Each end of a servo motor's rotor needs a piece from which metal can be removed for balancing. The rotor weighs 11.7 kg and runs at 3000 rpm; aim for 8 µm of centre-of-mass offset.

The piece shrinks onto a steel shaft seat of 50.06 mm and lies flat against the end of a magnet core, 82 mm across, with magnets out to 99 mm. It has 10 mm of shaft length. It must not short the magnets' field at their ends, and must still grip at 100 °C. The rotor turns in a bore of 102 mm, so keep to 100 mm at most. Two go into each motor: 4,000 a year.

Ordinary steel beside the magnets would bridge their poles, so the ring is austenitic stainless steel. Grade 303 turns and drills freely, which matters for a part that is drilled again on the balancing machine.

It is a plain ring turned from tube: bore 50, outside 98, thickness 10 mm, edges broken by 0.8 mm. The outside stays 2 mm clear of the stator bore and puts the removable metal at a large radius.

An offset of 8 µm on 11.7 kg is 94 g mm; that much may remain after balancing. One hole of 8 mm diameter and 6 mm depth at 42 mm radius removes 2.4 g, or about 100 g mm. Seven such holes in a row, 15 degrees apart, remove about 600 g mm, so the two rings can correct a rotor whose centre of mass starts up to 1200 / 11,700 = 0.1 mm off the axis.

The fit starts at 0.06 mm. At 100 °C the ring outgrows the shaft by about 5e-6 x 80 x 50 = 0.02 mm, and 0.04 mm of grip remains.

The model, in OpenSCAD:

```openscad
// Balance ring.

$fn = 96;

core_bore = 50;
core_edge = 0.8;
balance_d = 98;
balance_t = 10;

// A ring, with its edges broken.
module ring(bore, outside, z0, z1, edge) {
    r0 = bore / 2;
    r1 = outside / 2;
    rotate_extrude()
        polygon([
            [r0 + edge, z0], [r1 - edge, z0],
            [r1, z0 + edge], [r1, z1 - edge],
            [r1 - edge, z1], [r0 + edge, z1],
            [r0, z1 - edge], [r0, z0 + edge]
        ]);
}

ring(core_bore, balance_d, 0, balance_t, core_edge);
```
